A foot pump on a steel valve block needs a cylinder for its plunger. Heights count from the block's top face.

- Block: weldable structural steel, with a bored seat 23 mm across and 20 mm deep. Oil enters and leaves at the seat's floor.
- Plunger: 15 mm, hard chromed. Its end moves between the seat's floor and 26.6 mm above it. Its O-ring sits 12 to 17 mm above that end, and must stay in the bore and enter it undamaged.
- Return spring: 30 mm outside, 24 mm inside, standing round the cylinder. Its lower end needs a seat 3 mm above the block.
- Inside the spring, a cap on the plunger comes down to 41 mm above the block.
- Pressure: up to 210 bar at every stroke, some 2,000 strokes a day.
- No oil may escape between cylinder and block.

Yearly need: 2,000.

The joint to the block must hold 210 bar for good, so I weld it instead of relying on a thread and seal. The barrel is turned from S355, which welds well to the block.

A 22.9 mm spigot centres it in the seat and stops 0.5 mm above the floor, which leaves the oil its way in. A flange on the block, 32 mm across and 3 mm thick, could be welded round its edge and give the spring its seat. But oil can creep up round the spigot and under such a flange as far as the weld, so the pressure would lift the barrel with up to 21 x 628 mm² = 13.2 kN. The flange's edge has room for a 3 mm fillet, with a throat of 2.1 mm. Over its 100 mm of length this would take 62 MPa at every stroke. It would hold at first, but not for good: a fillet loaded through its root stands 36 MPa for 2 million strokes, so at 62 MPa it may crack after some 390,000, or 200 days.

So the barrel has no flange. I ask the block's designer for a 6 mm chamfer at 45° round the seat's mouth. The weld fills it round the spigot and is dressed flush. The oil then lifts the barrel with only 21 x 239 mm² = 5.0 kN. Over 72 mm of length and a 4.2 mm throat that is 16 MPa, good for some 20 million strokes, or 27 years. The spring's seat is a loose ring on the block, 32 mm across, 3 mm thick and bored 23.5 mm, which I ask of the spring's designer. With no flange to rest on the block, the barrel is held in a jig while it is welded, its top 32 mm above the block, which keeps the 0.5 mm gap at the floor.

The welding draws the bore in, so it is left 0.3 mm small and finished to 15 mm afterwards; the program draws it finished. Its lowest 4 mm open to 16 mm, so that the finishing tool can run out before it meets the seat's floor. The O-ring at its lowest stays 7.5 mm above this relief.

Above the block the barrel is still 22.9 mm across and fits inside the spring. It ends 32 mm above the block, 9 mm under the cap at its lowest. The O-ring's highest position is still more than 6 mm inside the full-size bore.

The 15 mm bore opens to 16.5 mm over the top 2 mm, to lead the O-ring in. With a wall of almost 4 mm the hoop stress at the bore is 53 MPa.

CAD program (OpenSCAD, mm):

```openscad
// Pump barrel.

$fn = 96;

PLAY = 0.05; // gap all round between the spigot and its seat
PLUNGER_D = 15; // the finished bore; it is left at 14.7 until the barrel is welded in
BARREL_D = 23;
BARREL_SUNK = 20;
BARREL_L = 52;
RELIEF_D = 16; // at the bore's foot, where the finishing tool runs out
RELIEF_L = 4;

// Revolves a half section, given as [diameter, height], about z.
module turn(outline) {
    rotate_extrude()
        polygon([for (p = outline) [p[0] / 2, p[1]]]);
}

spigot = BARREL_D - 2 * PLAY;
low = -BARREL_SUNK + 0.5;
top = BARREL_L - BARREL_SUNK;

module barrel() {
    turn([
        [RELIEF_D, low],
        [spigot, low],
        [spigot, top],
        [PLUNGER_D + 1.5, top],
        [PLUNGER_D, top - 2],
        [PLUNGER_D, low + RELIEF_L],
        [RELIEF_D, low + RELIEF_L],
    ]);
}

barrel();
```
